At each end of a permanent-magnet rotor turning at 3,000 rpm, a ring must close off the magnet rows and offer metal that can be drilled away to balance the rotor. It sits on a 28.04 mm shaft seat against the end of the core, whose sheets are 45 mm across and whose magnets lie between radii of 20 and 24 mm; there is 4 mm of seat for it beyond the core, and the finished rotor has to pass through a 49.4 mm stator bore. Two go into each motor, or 6,000 a year.

The ring lies close to the magnets' ends, so it must not be magnetic: steel would short-circuit part of their flux. Brass is non-magnetic and heavy, so small holes correct a useful amount. A 4 mm hole 3 mm deep takes out 0.32 g, which is about 6 g·mm at 18 mm radius.

At 46 mm across, the ring covers the magnets up to 23 mm radius and stays 1.7 mm a side inside the stator bore. It fills the 4 mm of seat. The 28 mm bore gives 0.04 mm of grip on the shaft. Brass expands more than steel when hot, so the ring is bonded to the core as well.

It is turned from tube, which saves boring out the middle. The bore has 0.5 mm chamfers at both ends, so the ring starts easily on its seat whichever way round it is picked up.

The part in CadQuery (millimetres):

```python
"""Balancing ring."""

import cadquery as cq

LEAD_IN = 0.5
ROTOR_BORE = 28
RING_D, RING_T = 46, 4
bore_lead = LEAD_IN
outside_lead = 0.3

result = (
    cq.Workplane("XY")
    .circle(RING_D / 2)
    .circle(ROTOR_BORE / 2)
    .extrude(RING_T)
    .edges(cq.selectors.RadiusNthSelector(0))
    .chamfer(bore_lead)
    .edges(cq.selectors.RadiusNthSelector(-1))
    .chamfer(outside_lead)
)
```
